In a mini servo's gear train, this gear links two neighbours that share one axis, 6.3 mm from its own. Heights count from the top of the fixed 2.4 mm boss that carries it.

- Turns on a fixed 1.0 mm steel pin.
- Driven by a PA6 pinion: 9 teeth, module 0.25, shift 0.4, from -1.1 to 1.05 mm. Ratio 41:9.
- Drives a PA6-GF30 wheel: 28 teeth, module 0.35, shift -0.5, from 1.05 to 4.45 mm. Ratio 28:8.
- The boss stands on a round bridge, 5.7 mm across and 0.15 mm off centre, with its top at -0.55 mm.
- The driving gear's hub lies below -1.1 mm.
- A fixed pin socket, 2.8 mm across, ends at 4.95 mm. It must stay clear of the driven wheel.
- Pocket 11 mm across.
- 27 mN m at stall, 592 rpm, greased. 100,000 a year.

Both neighbours are nylon, so this gear is acetal, moulded in one piece with both rows of teeth in the same mould half, which keeps them concentric.

The 41-tooth wheel has a 1.6 mm face. The eight-tooth pinion carries 27/1.4 = 19 N, so it gets module 0.35, a shift of 0.5 and nearly the full width of the driven wheel. Its roots are estimated at 46 to 51 MPa at stall, against a 65 MPa yield.

The wheel has to sit lower than the top of the bridge. A recess 6.6 mm across and 0.8 mm deep drops over it, and the recess roof runs on the boss. The gate is sunk in a small dimple outside the recess.

At the top a 2.1 mm boss, 0.25 mm high, takes the thrust. It keeps the fixed socket 0.5 mm above the driven wheel, which reaches under it. The pinion's end is coned to lead that wheel into mesh. The bore is 1.03 mm.

CAD program (CadQuery, mm):

```python
"""Second gear. Its recess covers the bridge. The wheel's underside lies on z = 0, which is -0.8 mm in the brief's heights."""

import math
import cadquery as cq

DRAFT = 0.5
LEAD_IN = 0.3
LEAD_IN_ANGLE = 30
PRESSURE_ANGLE = 20
# module, count, shift, tip_d, root_d, thinning
SECOND_WHEEL = (0.25, 41, -0.2, 10.6, 9.54, 0.03)
SECOND_PINION = (0.35, 8, 0.5, 3.78, 2.26, 0)
GEAR_BORE = 1.03  # bores and journals of the gears are held to 0.02, on ground steel that is corrected after the first shots
SECOND_FACE = 1.6
SECOND_H = 5.6
SECOND_RECESS_D = 6.6
SECOND_RECESS = 0.8
SECOND_BOSS_D, SECOND_BOSS_H = 2.1, 0.25  # a thrust boss, which keeps the fixed pin socket off the driven wheel
DIMPLE_D, DIMPLE_DEPTH, DIMPLE_X = 1, 0.3, 4
CONE_INSET, CONE_DROP = 0.05, 0.35


def level(z):
    return cq.Workplane("XY", origin=(0, 0, z))


def polar(r, angle):
    return (r * math.cos(angle), r * math.sin(angle))


def toothed(z, teeth, index=0):
    """Involute outline with round roots; one tooth points index pitches past +y."""
    module, count, shift, tip_d, root_d, thinning = teeth
    alpha = math.radians(PRESSURE_ANGLE)
    pitch_r = module * count / 2
    base_r, tip_r, root_r = pitch_r * math.cos(alpha), tip_d / 2, root_d / 2
    start_r = max(base_r, root_r + module / 2)
    thickness = module * (math.pi / 2 + 2 * shift * math.tan(alpha)) - thinning

    def half_angle(r):
        roll = math.acos(base_r / r)
        return thickness / (2 * pitch_r) + math.tan(alpha) - alpha - math.tan(roll) + roll

    radii = [start_r + (tip_r - start_r) * (k / 4) ** 1.5 for k in range(5)]
    step = 2 * math.pi / count
    outline = level(z).moveTo(*polar(start_r, math.pi / 2 + index * step - half_angle(start_r)))
    for k in range(count):
        middle = math.pi / 2 + (k + index) * step
        rising = [polar(r, middle - half_angle(r)) for r in radii]
        falling = [polar(r, middle + half_angle(r)) for r in reversed(radii)]
        outline = (
            outline.spline(rising[1:], includeCurrent=True)
            .threePointArc(polar(tip_r, middle), falling[0])
            .spline(falling[1:], includeCurrent=True)
            .threePointArc(polar(root_r, middle + step / 2), polar(start_r, middle + step - half_angle(start_r)))
        )
    return outline.close()


def lead_in(z, d, way, y=0, x=0):
    """The cone that opens the mouth of a hole of diameter d, which runs up (way 1) or down (way -1) from z."""
    mouth = d / 2 + LEAD_IN * math.tan(math.radians(LEAD_IN_ANGLE))
    return cq.Workplane(obj=cq.Solid.makeCone(mouth, d / 2, LEAD_IN, cq.Vector(x, y, z), cq.Vector(0, 0, way)))


def coned_pinion(teeth, bottom, top, index=0):
    """A pinion whose end falls away from just inside the roots: that leads the next wheel into mesh, and leaves a plain ring, on which the thrust boss stands."""
    tip_d, root_d = teeth[3:5]
    ring_r, tip_r = root_d / 2 - CONE_INSET, tip_d / 2 + CONE_INSET
    cone = (
        cq.Workplane("XZ")
        .polyline([(ring_r, top), (tip_r, top - CONE_DROP), (tip_r, top)])
        .close()
        .revolve(360, (0, 0, 0), (0, 1, 0))
    )
    return toothed(bottom, teeth, index).extrude(top - bottom).cut(cone)


pinion = coned_pinion(SECOND_PINION, SECOND_FACE, SECOND_H - SECOND_BOSS_H, 0.5)
boss = level(SECOND_H).circle(SECOND_BOSS_D / 2).extrude(-SECOND_BOSS_H)
recess = level(0).circle(SECOND_RECESS_D / 2).extrude(SECOND_RECESS, taper=DRAFT)
dimple = level(0).center(DIMPLE_X, 0).circle(DIMPLE_D / 2).extrude(DIMPLE_DEPTH, taper=DRAFT)
bore = level(0).circle(GEAR_BORE / 2).extrude(SECOND_H)

result = (
    toothed(0, SECOND_WHEEL)
    .extrude(SECOND_FACE)
    .union(pinion)
    .union(boss)
    .cut(recess)
    .cut(dimple)
    .cut(bore)
    .cut(lead_in(SECOND_RECESS, GEAR_BORE, 1))
)
```
